Design the front surround of an electrical box in a machine base. The door seals against it.

- Datum: the box's centre line, and a height 1.5 mm below the box's underside. Box: 880 mm wide, from 1.5 to 500.5 mm high, of thin sheet, open at the front.
- The door's flanges form a rectangle 756 mm wide, from 2 to 496 mm high. They press into a foam seal stuck to this part's front.
- An equipped mounting plate, 720 mm wide and from 66 to 486 mm high, goes straight in through the opening.
- The lock's tongue, 20 mm wide, turns behind the part at 269 mm height. Its flat reaches 375 mm left of centre, with a ramp beyond; it pulls the door shut.
- Two door jambs, 2 mm thick, meet the front face 381 mm either side of centre.
- Indoors, some solvent vapour and dust.
- 300 a year.

A flat ring does all of this, so I cut it by laser from 2 mm DC01. It is welded all round to the box and to the jambs, then coated with them; a folded frame would add corners to seal.

The outside is 880 x 500.5 mm. It is flush with the box at the top and sides, and runs 1.5 mm below it to the datum.

The opening is 726 x 476 mm. That passes the 720 mm plate with 3 mm each side, and its top edge, at 488 mm, clears the plate by 2 mm. Below and above the opening, 12 and 12.5 mm of metal remain, so the door's flanges still land on the seal. At the sides 77 mm remains, and the lock's flat overlaps the back by 12 mm. The corners have a 3 mm radius.

The part in build123d (millimetres):

```python
"""Door frame. The origin lies in the front face, on the box's centre line and 250 mm above the brief's datum; y points up, z forward to the door."""

from build123d import *

CUT = Mode.SUBTRACT
BASE_Z = 92
SOLE_T = 12
LOWER_RAIL_H = 45
FLOOR_T = 1.5
POST_Z = BASE_Z + SOLE_T
SILL_Z = POST_Z + LOWER_RAIL_H
FLOOR_Z = SILL_Z + FLOOR_T
THICK_SHEET = 2
JAMB_H = 500
DOORWAY = (726, 476, 3)
BOX_W = 880
BOX_H = 499
BOX_TOP = FLOOR_Z + BOX_H


def across(size):
    return -size / 2, size / 2


def block(xs, ys, zs, mode=Mode.ADD):
    """A box between these limits."""
    with Locations((min(xs), min(ys), min(zs))):
        Box(*(abs(b - a) for a, b in (xs, ys, zs)), align=Align.MIN, mode=mode)


def rounded(w, h, radius, plane=Plane.XY, wall=0):
    """A sketch of a rounded rectangle, or of a box section with this wall."""
    with BuildSketch(plane) as sketch:
        RectangleRounded(w, h, radius)
        if wall and radius > wall:
            RectangleRounded(w - 2 * wall, h - 2 * wall, radius - wall, mode=CUT)
        elif wall:
            Rectangle(w - 2 * wall, h - 2 * wall, mode=CUT)
    return sketch.sketch


with BuildPart() as frame:
    block(across(BOX_W), (-JAMB_H / 2, BOX_TOP - SILL_Z - JAMB_H / 2), (-THICK_SHEET, 0))
    extrude(rounded(*DOORWAY), amount=-THICK_SHEET, mode=CUT)

result = frame.part
```
